The brush roller of a 3.92 kg robot vacuum is driven by a gear case that floats with it, and this piece closes the case and limits the float on its side. In mm from the motor's axis toward the roller's, and outward from the case's rim, the case is a band round R13.5 at 0, R17.9 at 19.2 and R15.5 at 38, with end bores of R11.8 and R13.8, screw bosses at (4, ±12.5) and (31.5, ±14.6), a Ø2 gear pin at 19.2 reaching 0.9 out, and a Ø4 acetal roller journal at 38 reaching 1.6, which turns at 1,350 rpm with up to 8 N. The roller's axis lies below the motor's and 5 ahead; fixed stops 9.8 and 1.0 below the roller's axis, 5 to 11 ahead of it and 7 to 10 out, must allow 4.3 of fall and 2.5 of rise and may take 20 N. Yearly need: 200,000.

Two jobs meet here: holding shafts true and taking blows from the floor. Glass-filled PA6 is stiff and strong enough for both in a 1.8 mm moulded plate, with the root of the float's tab rounded.

For the float, a tab 6 mm wide and 2 mm thick stands 8.2 mm out from the plate. It is set level in the robot, not square to the case, because the case leans by 7.6°. It lies between the two stops with 4.3 mm below and 2.5 mm above. With 20 N at its tip, 20 × 8.2 / 4 mm³ gives 41 MPa at the root, which this material carries only if the root is rounded. A sharp corner there would more than double the stress, to over 80 MPa. That is too much for repeated blows on damp glass-filled PA6, which breaks at about 100 MPa in a single pull. So a fillet of R0.8 runs all round the tab's root, which brings the peak down to about 1.3 × 41 = 53 MPa.

The journal runs in a 4.2 mm bore. A small boss lengthens it to 2.2 mm, and 8 N on 4 × 2 mm is 1 MPa. At 1,350 rpm the journal rubs at 0.28 m/s, and 1 MPa × 0.28 m/s is near three times the 0.1 MPa·m/s or so that acetal bears dry. So the bore must be greased at assembly, and its wear is still to be tried over the robot's life. The gear pin enters a blind seat with a lead-in.

Curved tongues, 1.2 mm thick and 1.5 deep, fit the case's end bores with 0.04 mm of play and centre the cover before the four screws are driven.

The part in CadQuery (millimetres):

```python
"""Roller case cover. The origin lies on the motor's axis, with x toward the roller's axis and z outward; the case's rim is at z = 12."""

import math
import cadquery as cq

THIN = 1.8  # covers, cases and ducts
DRAFT = 1.0
DEEP_DRAFT = 0.6  # tall ribs and walls that are drafted on both faces
PLAY = 0.2  # running fit in a moulding
SMALL = 2.2  # thread-forming screws
CLEAR = {SMALL: 2.5}
BOSS = {SMALL: 4.8}
ROLLER_PINION, C_LARGE, C_SMALL, ROLLER_GEAR = (0.6, 14, 0.25), (0.6, 50, -0.25), (0.8, 16, 0.15), (0.8, 31, -0.15)
TIP_ROOM = 0.6
HIGH = (7.3, 11.4)
CASE_DEPTH = 12
PIN_D, PIN_L, PIN_Z = 2, 12, 0.9  # ISO 2338, a light press at one end, and shut in between two blind seats
TONGUE_T, TONGUE_H, TONGUE_PLAY = 1.2, 1.5, 0.04  # tongues centre each cover in its case
ROLLER_Y = 30
ROLLER_D = 40
ROLLER_Z = ROLLER_D / 2
FRAME = (-98, 98, -19.2, 56)
FRAME_Z = 14.5
FLOAT_TAB = (35, 41)
TAB_ROOT_R = 0.8  # a sharp corner would double the stress of the float's blows
ROLLER_CASE_X = -80
ROLLER_MOTOR_Y = 25


def tan(angle):
    return math.tan(math.radians(angle))


def polar(r, angle, about=(0, 0)):
    return about[0] + r * math.cos(math.radians(angle)), about[1] + r * math.sin(math.radians(angle))


def pitch_r(gear):
    return gear[0] * gear[1] / 2


def tip_r(gear):
    return pitch_r(gear) + gear[0] * (1 + gear[2])


def apart(a, b):
    return pitch_r(a) + pitch_r(b)


def case_r(gear):
    return tip_r(gear) + TIP_ROOM + THIN


MOTOR_AXIS = (0, 0)
PIN_AXIS = (apart(ROLLER_PINION, C_LARGE), 0)
ROLLER_AXIS = (PIN_AXIS[0] + apart(C_SMALL, ROLLER_GEAR), 0)
ROLLER_MOTOR_Z = ROLLER_Z + math.sqrt(ROLLER_AXIS[0] ** 2 - (ROLLER_Y - ROLLER_MOTOR_Y) ** 2)
CIRCLES = [(MOTOR_AXIS, 13.5), (PIN_AXIS, case_r(C_LARGE)), (ROLLER_AXIS, case_r(ROLLER_GEAR))]
SCREWS = [(4, 12.5), (4, -12.5), (31.5, 14.6), (31.5, -14.6)]
TONGUES = [(0, 110, 250), (2, -75, 75)]
ROLLER_PLACE = cq.Plane(
    origin=(ROLLER_CASE_X, ROLLER_MOTOR_Y, ROLLER_MOTOR_Z),
    xDir=(0, ROLLER_Y - ROLLER_MOTOR_Y, ROLLER_Z - ROLLER_MOTOR_Z),
    normal=(-1, 0, 0),
)


def level(z, at=(0, 0)):
    return cq.Workplane("XY", origin=(*at, z))


def case_plan(z):
    """A band drawn tight round the case's three circles."""
    (a, ra), (b, rb), (c, rc) = CIRCLES
    left = math.degrees(math.acos((ra - rb) / (b[0] - a[0])))
    right = math.degrees(math.acos((rb - rc) / (c[0] - b[0])))
    middle = (left + right) / 2
    return (
        level(z)
        .moveTo(*polar(ra, left, a))
        .lineTo(*polar(rb, left, b))
        .threePointArc(polar(rb, middle, b), polar(rb, right, b))
        .lineTo(*polar(rc, right, c))
        .threePointArc(polar(rc, 0, c), polar(rc, -right, c))
        .lineTo(*polar(rb, -right, b))
        .threePointArc(polar(rb, -middle, b), polar(rb, -left, b))
        .lineTo(*polar(ra, -left, a))
        .threePointArc(polar(ra, 180, a), polar(ra, left, a))
        .close()
    )


def turned(points, at=(0, 0)):
    """A section of (radius, z) revolved about an upright axis."""
    return cq.Workplane("XZ", origin=(*at, 0)).polyline(points).close().revolve(360, (0, 0, 0), (0, 1, 0))


def tongue(k, a0, a1):
    """Part of a ring under the plate, drafted on all sides."""
    at, r = CIRCLES[k]
    outside = r - THIN + (CASE_DEPTH - THIN) * tan(0.7) - TONGUE_PLAY
    inside, lean, end = outside - TONGUE_T, TONGUE_H * tan(5), CASE_DEPTH - TONGUE_H
    ring = turned([(inside, CASE_DEPTH), (outside, CASE_DEPTH), (outside - lean, end), (inside + lean, end)], at)
    wedge = level(CASE_DEPTH, at).polyline([(0, 0), polar(80, a0), polar(80, a1)]).close().extrude(-TONGUE_H, taper=5)
    return ring.intersect(wedge)


# The plate that closes the gear case
cover = case_plan(CASE_DEPTH).extrude(THIN)
cover = cover.union(level(CASE_DEPTH).pushPoints(SCREWS).circle(BOSS[SMALL] / 2).extrude(THIN))

pin_mouth, pin_end = HIGH[1] + 0.2, PIN_Z + PIN_L + 0.05
cover = cover.union(level(CASE_DEPTH, PIN_AXIS).circle(5.5 / 2).extrude(pin_mouth - CASE_DEPTH, taper=DRAFT))
for k, a0, a1 in TONGUES:
    cover = cover.union(tongue(k, a0, a1))

# The pin is pressed into the case's seat; this one finds it with a lead-in
seat_r, lead = (PIN_D + 0.05) / 2, 0.4
cover = cover.cut(
    turned([(0, pin_mouth), (seat_r + lead, pin_mouth), (seat_r, pin_mouth + lead), (seat_r, pin_end), (0, pin_end)], PIN_AXIS)
)
cover = cover.cut(level(CASE_DEPTH).pushPoints(SCREWS).circle(CLEAR[SMALL] / 2).extrude(THIN))
cover = cover.union(level(CASE_DEPTH - 0.4, ROLLER_AXIS).circle(7 / 2).extrude(0.4))

# The tab ends the float on the two fixed stops. It is placed in the robot's frame, with y ahead and z up from the floor.
tab_x = ROLLER_CASE_X - CASE_DEPTH - THIN
tab_centre = cq.Vector(tab_x, sum(FLOAT_TAB) / 2, FRAME_Z + 1)
root = ROLLER_PLACE.toLocalCoords(tab_centre)
ahead = ROLLER_PLACE.toLocalCoords(tab_centre + cq.Vector(0, 1, 0)) - root
float_tab = (
    cq.Workplane(cq.Plane(origin=root, xDir=ahead, normal=(0, 0, 1)))
    .placeSketch(cq.Sketch().rect(FLOAT_TAB[1] - FLOAT_TAB[0], 2).vertices().fillet(0.3))
    .extrude(tab_x - (FRAME[0] - 4), taper=DEEP_DRAFT)
)
cover = cover.union(float_tab)
cover = cover.edges().filter(lambda e: (e.Center() - root).Length < 4).fillet(TAB_ROOT_R)  # only the edges round the tab's root lie so near

cover = cover.cut(level(CASE_DEPTH - 1, ROLLER_AXIS).circle((4 + PLAY) / 2).extrude(1 + THIN))

result = cover
```
